A toy robot's head is fixed to its chest by this piece, and the wires to the head run through it. Both head and chest are split into front and back halves that close round it. Heights are from its lower end. The chest has a saddle of 23.2 mm bore from 0 to 1.8 mm and a notch from 2.2 to 4.4 mm; the head has a notch from 24.1 to 26.3 mm and a saddle of the same bore from 26.7 to 28.5 mm. Each notch is 34.2 mm wide and 8.2 mm from front to back, and is cut into two ribs that stand 15 mm to either side of the axis. The outer walls close round the post too, with the same bore: the chest's from about 12.7 to 15.5 mm, the head's from about 17.5 to 19.5 mm. A plug of about 10 × 4 mm must pass through on its lead. The head must not turn or pull off when a child lifts the whole 1.3 kg robot by it. Yearly need: 100,000.

Lifting the robot by its head puts 1.3 × 9.81 = 13 N through the joint. The closing shells can hold that without any screw.

The post is an ABS tube of 23 mm diameter and 28.5 mm length, which lies in the two saddles and in the openings of both walls. So chest and head each hold it at two heights, and the head can't tip. Near each end a pair of lugs, 34 mm across, 8 mm deep and 2 mm thick, sits in the notch. The lugs stop both turning and pulling. A pair has 2 × 8 × 2 = 32 mm² in shear, so 13 N gives 0.4 MPa. Bending asks more: each lug takes 6.5 N at its rib, 3.5 mm outside the tube, on a section modulus of 8 × 2² / 6 = 5.3 mm³. That gives 4.3 MPa, and ABS yields at about 40.

The bore is 19 mm at the bottom and opens to 19.6 at the top, so the plug passes easily and the wall stays at 1.7 to 2 mm.

The mould parts through the tube's axis, where the lugs are symmetrical, and one side core draws out of the wide end of the bore.

The model, in CadQuery:

```python
"""Neck post. Its axis runs up along y, with the lower end at y = 304.5; x runs across the robot and z forward."""

import math
import cadquery as cq


WALL = 2.0
RIB_DRAFT = 0.6  # degrees, on ribs, bosses and bores
NECK_D, NECK_FROM, NECK_TO = 23, 304.5, 333
SADDLE = 1.8
NECK_LUGS = (NECK_FROM + SADDLE + 0.5, NECK_TO - SADDLE - 0.5 - WALL)


def prism(y0, y1, depth, draft=1):
    """A block 34 wide from y0 to y1, narrowing by the draft both ways from z = 0."""
    half = (
        cq.Workplane("XY", origin=(0, (y0 + y1) / 2, 0))
        .rect(34, y1 - y0)
        .extrude(depth, taper=draft)
    )
    return half.union(half.mirror("XY"))


def neck_bore(beyond=1.0):
    radius = NECK_D / 2 - WALL
    length = NECK_TO - NECK_FROM + beyond
    end_radius = radius + length * math.tan(math.radians(RIB_DRAFT))
    return (
        cq.Workplane("XY")
        .polyline([
            (0, NECK_FROM),
            (radius, NECK_FROM),
            (end_radius, NECK_FROM + length),
            (0, NECK_FROM + length),
        ])
        .close()
        .revolve(360, (0, 0, 0), (0, 1, 0))
    )


part = (
    cq.Workplane("XZ", origin=(0, NECK_FROM - 1, 0))
    .circle(NECK_D / 2)
    .extrude(-(NECK_TO - NECK_FROM + 2))
    .intersect(prism(NECK_FROM, NECK_TO, NECK_D))
)
for y in NECK_LUGS:
    part = part.union(prism(y, y + WALL, 4))

result = part.cut(neck_bore())
```
